Job: mix gas with air and spread it into a ring of flames, 2.9 kW on natural gas. The piece stands loose in a burner cup and lifts out for washing.

Datum: the cup's axis and rim, in mm. The cup's mouth is 44 wide, narrowing slightly downward, with a rim 1.5 thick. The top sheet round it lies 1 below the rim. An injector, bore 1.2, points up the axis from 20 below. A spark electrode stands 49.3 behind the axis: ceramic 7 thick, then a 1.5 wire up to 13 above the rim; the spark needs 2.5 to 5. A thermocouple tip, 3 thick, stands at a radius of 51, 22.5 degrees round from the electrode, and must be in a flame.

A loose 100 mm steel cap lies on top as a lid. Its outer part is flat underneath, out to a radius of 46.5, where its edge curves down. We make 100,000 a year.

Flame, hot air and many fine slots point to one die-casting, in A380 aluminium. All slots open upward and have draft, so the die needs no slides for them; the cap closes them.

Three legs stand on the cup's rim. Their slanted ends reach 8 mm into the mouth and centre the crown to about 0.3 mm. They hold the skirt 2.5 mm above the rim, and primary air enters under it. The throat starts 7 mm above the injector and is 16 mm wide there, opening upward.

There are 32 slots, 5.5 mm deep, 1.5 mm wide at the floor and 2 mm at the top. Between them, slots 1.2 mm deep carry the flame round. At this pitch of 11.25 degrees one slot faces the electrode and another the thermocouple, whose tip is about 3 mm away.

A notch of 7.5 mm fits round the 7 mm ceramic and keeps the crown from turning. It also sets the spark gap, 3.3 mm from wire to metal. The top is 92.8 mm across, 0.1 mm inside the cap's curve.

CAD program (FreeCAD, mm):

```python
"""Rapid crown. z = 0 is the foot of its skirt, 2.5 above the cup's rim; the electrode stands toward +y."""

import math

import FreeCAD as App
import Part
from FreeCAD import Vector

SEAT_Z = 4
CAP, MOUTH, THROAT, SLOTS = 100, 44, 16, 32
SKIRT_Z, SKIRT_INSET, CROWN_H = 7.5, 3, 16
SLOT_W, SLOT_DEPTH, CARRY_DEPTH, THROAT_Z, NOTCH_D = 1.5, 5.5, 1.2, -15.5, 7.5
LEG_DEPTH, LEAD_IN = 8, 3.5  # of the crown's legs in the cup
ELECTRODE_RADIUS = CAP / 2 - SKIRT_INSET + 2.3

ORIGIN, X_AXIS, Z_AXIS = Vector(0, 0, 0), Vector(1, 0, 0), Vector(0, 0, 1)


def revolved(wire):
    """The solid that a closed wire sweeps round the z axis."""
    return Part.Face(wire).revolve(ORIGIN, Z_AXIS, 360)


def rounded_outline(points, corners, radius):
    """A closed outline through the points, with the given corners rounded."""
    ends, arcs = [], []
    for i, p in enumerate(points):
        if i not in corners:
            ends.append((p, p))
            arcs.append(None)
            continue
        u = (points[i - 1] - p).normalize()
        v = (points[(i + 1) % len(points)] - p).normalize()
        half = u.getAngle(v) / 2
        a = p + u * (radius / math.tan(half))
        b = p + v * (radius / math.tan(half))
        middle = p + (u + v).normalize() * (radius / math.sin(half) - radius)
        ends.append((a, b))
        arcs.append(Part.Arc(a, middle, b).toShape())

    edges = []
    for i, arc in enumerate(arcs):
        edges.append(Part.LineSegment(ends[i - 1][1], ends[i][0]).toShape())
        if arc:
            edges.append(arc)
    return Part.Wire(edges)


def hanging(inner, outer, width, z, depth, taper, start, count):
    """A ring of radial blocks that reach downward from z, narrowing by the taper."""
    draw, w = depth * math.tan(math.radians(taper)), width / 2
    block = Part.makeWedge(
        inner + draw, z - depth, draw - w, -w, inner,
        outer - draw, z, w - draw, w, outer,
    )
    block.rotate(ORIGIN, X_AXIS, 90)  # the wedge tapers along y
    return [block.rotated(ORIGIN, Z_AXIS, start + i * 360 / count) for i in range(count)]


def make_crown():
    """Air enters under the skirt, rises with the gas through the throat and spreads under the cap to the slots."""
    r, t, m, rim = CAP / 2 - SKIRT_INSET, THROAT / 2, MOUTH / 2, SEAT_Z + 1 - SKIRT_Z
    profile = [
        (t, THROAT_Z), (t + 1.8, THROAT_Z), (t + 3.1, 8.5), (r - 3, 4.5), (r - 2.6, 0),
        (r, 0), (r - 0.6, CROWN_H), (r - 3.1, CROWN_H), (r - 3.7, 7), (t + 1.4, 11),
    ]
    corners = [i for i, (x, z) in enumerate(profile) if 4 < z < 12]
    crown = revolved(rounded_outline([Vector(x, 0, z) for x, z in profile], corners, 1.5))

    for reach, end in ((m + 2, rim), (m, rim - LEG_DEPTH)):  # legs stand on the cup's rim, and their slanted ends centre in its mouth
        crown = crown.fuse(hanging(t + 1.6, reach, 2.6, 8.6, 8.6 - end, 1.5, 30, 3))
    lead_in = revolved(Part.makePolygon([
        Vector(m - LEAD_IN, 0, rim - LEG_DEPTH),
        Vector(m, 0, rim - LEG_DEPTH),
        Vector(m, 0, rim - 1),
        Vector(m - LEAD_IN, 0, rim - LEG_DEPTH),
    ]))
    crown = crown.cut(lead_in)

    for depth, start in ((SLOT_DEPTH, 90), (CARRY_DEPTH, 90 + 180 / SLOTS)):  # flame slots, and shallow ones that carry the flame round
        crown = crown.cut(hanging(r - 5, r + 1, SLOT_W + depth / 10, CROWN_H, depth, 3, start, SLOTS))

    # the notch keys on the electrode
    notch = Part.makeCone(NOTCH_D / 2, NOTCH_D / 2 + 0.5, CROWN_H, Vector(0, ELECTRODE_RADIUS, 0))
    return crown.cut(notch).removeSplitter()


result = make_crown()
Part.show(result)
```
